Needed 240 times a year, this rib holds the shape of a drone's tail fin about a third of the way up, where the section is symmetric, 245 mm in chord and 22 mm thick. From the leading edge, an 8 mm carbon spar lies 72 mm aft on the centre line, and a rear spar 1.5 mm thick stands 156 mm aft with a slot 6.3 mm high and 2.3 mm wide; the skins are 0.4 mm ABS, and a formed strip lines the nose. The rib passes about 9 N of side load to the spar, which must stay free to slide in the cold, and since the tail sits far behind the balance point, every gram here has to be offset in the nose.

Weight decides here, since 9 N is little for any sheet. I laser-cut the rib from 1.5 mm ABS, which takes the same glue as the skins and shrinks with them.

The section is only 22 mm thick, so framed windows would leave thin, wandering strips. A row of six round holes, 9 to 11 mm across, lightens it instead. At least 4 mm stays between neighbouring holes, and nearly that much above and below them.

The spar's hole is 8.2 mm, so the tube slides. The front edge stops behind the nose strip. At the back a 6 mm tongue enters the rear spar's slot and sets the rib's height while the glue cures. The outline lies a skin and a glue line inside the fin's surface.

The model, in build123d:

```python
"""Fin rib A. X runs aft, with the fin's leading edge at X = 1998.2; Y = 0 is the section's centre line, and Z = 0 the middle of the sheet."""

import math
from build123d import *

WING_WALL = 0.5
FIN_WALL = 0.4
BOND = 0.12
PLY = 3
EDGE = 0.9
WEB_T = 1.5
RIB_T = 1.5
BOOM_RIB_T = 2
STRINGER_T = 1
STRIP_WALL = 0.5
FIN_LAP = (-4, 4)
BOOM_X = 480
FIN_RISE, FIN_HINGE = 41, 0.7
FIN = BOOM_X / math.cos(math.radians(FIN_RISE))
FIN_ROOT, FIN_TIP = (2000, 2265, 12, 12), (1995, 2205, 9, 9)
FIN_RIBS = (225, 410)
FIN_WEB = 15.5
FIN_SPAR = (8, 7)
JOINER_REACH = 200
FIN_SPAR_Y = 2070


def steps(a, b, count):
    return [a + (b - a) * k / count for k in range(count + 1)]


def blend(a, b, share):
    return [p + (q - p) * share for p, q in zip(a, b)]


def solve(error, low, high):
    """Where a rising function passes zero."""
    for _ in range(30):
        low, high = ((low + high) / 2, high) if error((low + high) / 2) < 0 else (low, (low + high) / 2)
    return low


def foil(lead, trail, up, low, a):
    """A point (y, z) of a wing section with NACA four-digit thickness; a runs from -1 at the upper trailing edge over 0 at the nose to 1."""
    t = a * a
    h = 2.969 * abs(a) - 1.26 * t - 3.516 * t ** 2 + 2.843 * t ** 3 - 1.036 * t ** 4
    return lead + (trail - lead) * t, up * h + EDGE * t if a < 0 else -low * h - EDGE * t


def fin_at(u, a):
    return foil(*blend(FIN_ROOT, FIN_TIP, u / FIN), a)


def inward(shape, s, a):
    """The inward normal within the section at s, and how fast the surface moves that way along s."""
    (u0, v0), (u1, v1), (u2, v2), (u3, v3) = shape(s, a - 0.001), shape(s, a + 0.001), shape(s - 0.1, a), shape(s + 0.1, a)
    run = math.hypot(u1 - u0, v1 - v0)
    nu, nv = (v0 - v1) / run, (u1 - u0) / run
    return nu, nv, ((u3 - u2) * nu + (v3 - v2) * nv) / 0.2


def inset(shape, s, a, depth, thick=0):
    """The point that lies depth under the surface; a square-cut plate of that thickness stays under it on both faces."""
    (u, v), (nu, nv, slope) = shape(s, a), inward(shape, s, a)
    d = depth * math.hypot(1, slope) + thick / 2 * abs(slope)
    return u + nu * d, v + nv * d


def profile(shape, s, depth=0, end=1.0, thick=0, past=0, count=40):
    """A wing section as far back as that share of the chord; past draws its rear edge out."""
    points = [Vector(*inset(shape, s, a, depth, thick)) for a in steps(-math.sqrt(end), math.sqrt(end), count)]
    rear = shape(s, math.sqrt(end))[0] + past
    points[0], points[-1] = Vector(rear, points[0].Y), Vector(rear, points[-1].Y)
    return Wire([Edge.make_spline(points, parameters=list(range(count + 1))), Edge.make_line(points[-1], points[0])])


def share_at(shape, s, y):
    return (y - shape(s, 0)[0]) / (shape(s, 1)[0] - shape(s, 0)[0])


def height(shape, s, y, side):
    """z of the upper (1) or lower (-1) surface of a wing."""
    return shape(s, -side * math.sqrt(share_at(shape, s, y)))[1]


def hinge_plane(shape, span, share):
    """X runs along the hinge line, which lies half way between the skins."""
    root, tip = (Vector(u, *blend(shape(u, -math.sqrt(share)), shape(u, math.sqrt(share)), 0.5)) for u in (0, span))
    return Plane(root, x_dir=tip - root, z_dir=(tip - root).cross(Vector(0, 1, 0)))


FIN_AXIS = hinge_plane(fin_at, FIN, FIN_HINGE)


def plate(sketch, thick=PLY):
    with BuildPart() as part:
        extrude(sketch, amount=thick / 2, both=True, dir=(0, 0, 1))
    return part.part


def behind_strip(shape, s, wall, lap, thick):
    """The y at which a rib begins that stands behind a nose strip."""
    def spot(u, a):
        return inset(shape, u, a, wall + BOND + STRIP_WALL + 0.2)
    return max(spot(u, solve(lambda a: z - spot(u, a)[1], -0.4, 0.4))[0] for z in lap for u in (s - thick / 2, s + thick / 2)) + 0.2


def lattice(shape, s, span, rim, struts, pads):
    """The windows that a rib's rim, struts (y at the top, y at the foot, width) and pads (y, z, diameter) leave within span."""
    top, foot = ([Vector(*inset(shape, s, side * math.sqrt(share_at(shape, s, y)), WING_WALL + BOND + rim)) for y in steps(*span, 16)] for side in (-1, 1))
    band = Face(Wire([Edge.make_spline(foot), Edge.make_line(foot[-1], top[-1]), Edge.make_spline(top), Edge.make_line(top[0], foot[0])]))
    with BuildSketch() as sketch:
        add(band)
        for y0, y1, width in struts:
            a, b = Vector(y0, height(shape, s, y0, 1)), Vector(y1, height(shape, s, y1, -1))
            with Locations((a + b) / 2):
                Rectangle((a - b).length + width, width, rotation=math.degrees(math.atan2(a.Y - b.Y, a.X - b.X)), mode=Mode.SUBTRACT)
        for y, z, d in pads:
            with Locations((y, z)):
                Circle(d / 2, mode=Mode.SUBTRACT)
    return [window for window in sketch.faces() if window.area > 90]


def notches_at(s, thick, stringers):
    """Where stringers cross the rib at s: y, z, lean, depth and width."""
    found = []
    for (_, length, inner, outer), line in stringers:
        at, way = (s - line.origin.X) / line.x_dir.X, Vector(1, 0, 0).cross(line.z_dir)
        if 0 < at < length:
            p = line.origin + line.x_dir * at
            found.append((p.Y, p.Z, math.degrees(math.atan2(way.Z, way.Y)), inner + (outer - inner) * at / length + 0.4, (STRINGER_T + thick * abs(line.z_dir.X)) / way.length + 0.4))
    return found


def rib(shape, s, wall, ends, thick, windows=None, holes=(), slots=(), tab=None, stringers=(), solid=()):
    """windows: span, rim and struts; holes: y, z, diameter; slots: y, z, width, height; tab: z and height of the tongue that enters a rear spar; solid: y, z and diameter of what the windows spare."""
    front, end = ends
    outline, notches = Face(profile(shape, s, wall + BOND, share_at(shape, s, end), thick)), notches_at(s, thick, stringers)
    pads = [*solid, *[(y, z, d + 10) for y, z, d in holes], *[(y, z, math.hypot(w, h) + 7) for y, z, w, h in slots], *[(y, z, 2 * depth + 8) for y, z, _, depth, _ in notches]]
    openings = lattice(shape, s, *windows, pads) if windows else []
    with BuildSketch() as sketch:
        add(outline)
        add(openings, mode=Mode.SUBTRACT)
        for y, z, d in holes:
            with Locations((y, z)):
                Circle(d / 2, mode=Mode.SUBTRACT)
        for y, z, w, h in slots:
            with Locations((y, z)):
                Rectangle(w, h, mode=Mode.SUBTRACT)
        for y, z, lean, depth, width in notches:
            with Locations((y, z)):
                Rectangle(2 * depth, width, rotation=lean, mode=Mode.SUBTRACT)
        with Locations((front, 0)):
            Rectangle(200, 200, align=(Align.MAX, Align.CENTER), mode=Mode.SUBTRACT)
        if tab:
            with Locations((end, tab[0])):
                Rectangle(2 * WEB_T, tab[1])
    return plate(sketch.sketch, thick)


WEB_TAB = 6


def rib_t(u):
    """The sheet's thickness: RIB_T for this rib; only one at JOINER_REACH differs."""
    return BOOM_RIB_T if u == JOINER_REACH else RIB_T


def web_at(axis, web, u):
    """Where the rib at u meets a rear spar: distance along the hinge line, and the y and z at which the rib ends."""
    s = (u + (web + WEB_T / 2) * axis.y_dir.X) / axis.x_dir.X
    p = axis.from_local_coords((s, -web - WEB_T / 2, 0))
    return s, p.Y - rib_t(u) / 2 * abs(axis.x_dir.Y) - 0.02, p.Z


u = FIN_RIBS[0]

_, end, z = web_at(FIN_AXIS, FIN_WEB, u)
holes = [(FIN_SPAR_Y, 0, FIN_SPAR[0] + 0.2), *[(FIN_SPAR_Y + dy, 0, d) for dy, d in ((-44, 9), (-30, 11), (-15, 11), (16, 11), (32, 10), (48, 9))]]

result = rib(fin_at, u, FIN_WALL, (behind_strip(fin_at, u, FIN_WALL, FIN_LAP, RIB_T), end), RIB_T, holes=holes, tab=(z, WEB_TAB))
```
